Two of these drive the two strands of a pallet conveyor from one common shaft, so we need 240 a year.

The chain is ISO 606 10B-2: pitch 15.875, rollers 10.16, inner width 9.65, rows at ±8.3 mm. The shaft is 35 mm and turns at 44 rpm; the chain should run at 12 m/min, both ways. Measured along the shaft from the chain's centre, walls stand at ±25 mm. A 10 x 8 x 28 key is centred at +9 and stands 3 mm out of the shaft. A frame lies 68 mm below the shaft's centre, and the chain wraps the sprocket's underside.

Peak torque is 200 N m on one sprocket, if its strand jams. Both strands must run in step, with their keys in one line. The sprocket must not creep along the shaft.

Speed fixes the teeth: 12,000 / (44 x 15.875) is 17. The pitch diameter is then 86.4 mm, and the chain passes about 17 mm above the frame.

C45 is turned to a blank with two 9 mm tooth rows and a neck of 68 mm between them, which clears the chain's middle plates. The gaps are milled through both rows at once, so the rows agree. The keyway is broached opposite a tooth gap on every piece, which puts the two strands in step. The teeth are induction hardened.

A 60 mm hub on one side only, ending at 24 mm, covers the whole key and clears the wall by 1 mm. The key's side sees 200 N m / 17.5 mm = 11.4 kN on about 54 mm², or 212 MPa; C45 yields at about 300 MPa, so it holds. An M6 set screw through the hub presses on the key and stops creep.

The part in CadQuery (millimetres):

```python
"""Chain sprocket."""

import math
import cadquery as cq

CHAIN_10B2 = (15.875, 10.16, 9.65, 15, 1.6, (-8.3, 8.3))
SHAFT_D = 35
SHAFT_KEY = (10, 3.3)
CHAIN_SPROCKET = (CHAIN_10B2, 17, 94, SHAFT_D, SHAFT_KEY, 60, 24, 180)
SET_SCREW_IN, FLANK_ANGLE = 6, 26


def pitch_radius(spec):
    return spec[0][0] / 2 / math.sin(math.pi / spec[1])


def seat_radius(chain):
    return round(0.505 * chain[1] + 0.069 * chain[1] ** (1 / 3), 2)  # ISO 606


def tooth_rows(chain):
    half = round(0.93 * chain[2], 1) / 2  # ISO 606
    return [(row - half, row + half) for row in chain[5]]


def sprocket_blank(spec):
    """The turned blank, with its chamfers of 0.5 at the bore and hub and 1 at the outer teeth."""
    chain, _, tip, bore, _, hub, hub_end, _ = spec
    rows, root = tooth_rows(chain), round(pitch_radius(spec) - chain[3] / 2 - 1.2)
    between = [p for (_, a), (b, _) in zip(rows, rows[1:]) for p in ((tip / 2, a), (root, a), (root, b), (tip / 2, b))]
    bottom, top = rows[0][0], rows[-1][1]
    points = [
        (bore / 2, bottom + 0.5),
        (bore / 2 + 0.5, bottom),
        (tip / 2 - 1, bottom),
        (tip / 2, bottom + 1),
        *between,
        (tip / 2, top - 1),
        (tip / 2 - 1, top),
        (hub / 2, top),
        (hub / 2, hub_end - 0.5),
        (hub / 2 - 0.5, hub_end),
        (bore / 2 + 0.5, hub_end),
        (bore / 2, hub_end - 0.5),
    ]
    return cq.Workplane("XZ").polyline(points).close().revolve(360, (0, 0), (0, 1))


spec = CHAIN_SPROCKET

chain, teeth, _, bore, key, hub, hub_end, phase = spec
seat, flank = seat_radius(chain), math.radians(FLANK_ANGLE)
foot = (-seat * math.sin(flank), seat * math.cos(flank))
mouth = (foot[0] + chain[1] * math.cos(flank), foot[1] + chain[1] * math.sin(flank))
gap = (
    cq.Workplane("XY")
    .moveTo(*foot)
    .threePointArc((-seat, 0), (foot[0], -foot[1]))
    .lineTo(mouth[0], -mouth[1])
    .lineTo(*mouth)
    .close()
    .extrude(hub_end, both=True)
    .val()
)
gaps = (
    cq.Workplane("XY")
    .polarArray(pitch_radius(spec), phase, 360, teeth)
    .eachpoint(lambda loc: gap.moved(loc))
)

# DIN 6885 keyway along Z, on the +X side of the bore
key_width, key_depth = key
keyway = cq.Workplane("XY").box(bore / 2 + key_depth, key_width, 400, centered=(False, True, True))

set_screw = cq.Workplane("YZ").center(0, hub_end - SET_SCREW_IN).circle(6 / 2).extrude(hub / 2)

result = sprocket_blank(spec).cut(gaps).cut(keyway).cut(set_screw)
```
